A model insect's head tilts up to 14 degrees on a metal ball of 1.6 mm with a 0.6 mm shank, and this part keeps the ball in the head. From the ball's centre, with the shank's direction positive, a rubber ring of 1.3 mm bore and 0.4 mm cord lies at -0.33 mm and pushes the ball forward; the part is glued in a round pocket of 2.95 mm whose floor is at -0.53 mm and whose mouth is at 0.9 mm. It is fitted over the shank, takes only the ring's push and careful handling, and 40 are made a year.

The ball needs a hard edge to ride on, so I turn the gland from aluminium 7075. It is a sleeve 1.03 mm long with an inward lip at its front.

The outside is 2.75 mm, which leaves 0.1 mm of glue all round in the pocket. The 2.1 mm bore equals the ring's outside diameter (1.3 + 2 × 0.4), so the ring is backed all round. The wall is 0.325 mm.

The lip's bore is 1.35 mm: smaller than the ball, larger than the shank. The ball stands 0.3 mm out of the front face, and its radius there is 0.62 mm at any tilt, against 0.675 mm of opening. The shank begins beyond that face: at 14 degrees its nearest edge is 0.65 mm ahead of the ball's centre and the face 0.5 mm, so it clears the lip. The back of the lip is a 118 degree cone, which an ordinary drill point leaves, and the ball rides on its inner edge.

The part in CadQuery (millimetres):

```python
"""Gland. Along x; it goes on over the shank. The lip's inner edge holds the ball."""

import math
import cadquery as cq

LEAD_IN = 0.08
NECK_BALL, NECK_RING, RING_SQUEEZE, GLAND = 1.6, (1.3, 0.4), 0.22, (2.75, 1.35, 0.5)  # the gland's outside, its lip's bore, and its face ahead of the ball's centre
LIP_CONE = 118


def ring_offset():
    """How far behind the neck ball's centre its ring lies, so that the ball squeezes it."""
    bore, cord_d = NECK_RING
    return math.sqrt((NECK_BALL / 2 + cord_d * (0.5 - RING_SQUEEZE)) ** 2 - ((bore + cord_d) / 2) ** 2)


def gland_sizes():
    """Bore for the ring, outside diameter, lip's bore, and where skirt and face lie from the ball's centre."""
    (bore, cord_d), (outside, lip, face) = NECK_RING, GLAND
    return bore + 2 * cord_d, outside, lip, -round(ring_offset() + cord_d / 2, 2), face


def lip_back(d):
    """Where the back of the lip lies at that diameter; the ball rides on its inner edge."""
    return math.sqrt(NECK_BALL ** 2 - GLAND[1] ** 2) / 2 + (GLAND[1] - d) / 2 / math.tan(math.radians(LIP_CONE / 2))


bore, outside, lip, skirt, face = gland_sizes()
gland = (
    cq.Workplane("XY")
    .polyline([
        (skirt, bore / 2),
        *((lip_back(d), d / 2) for d in (bore, lip)),
        (face, lip / 2),
        (face, outside / 2),
        (skirt + LEAD_IN, outside / 2),
        (skirt, outside / 2 - LEAD_IN),
    ])
    .close()
    .revolve(360, (0, 0, 0), (1, 0, 0))
)

result = gland
```
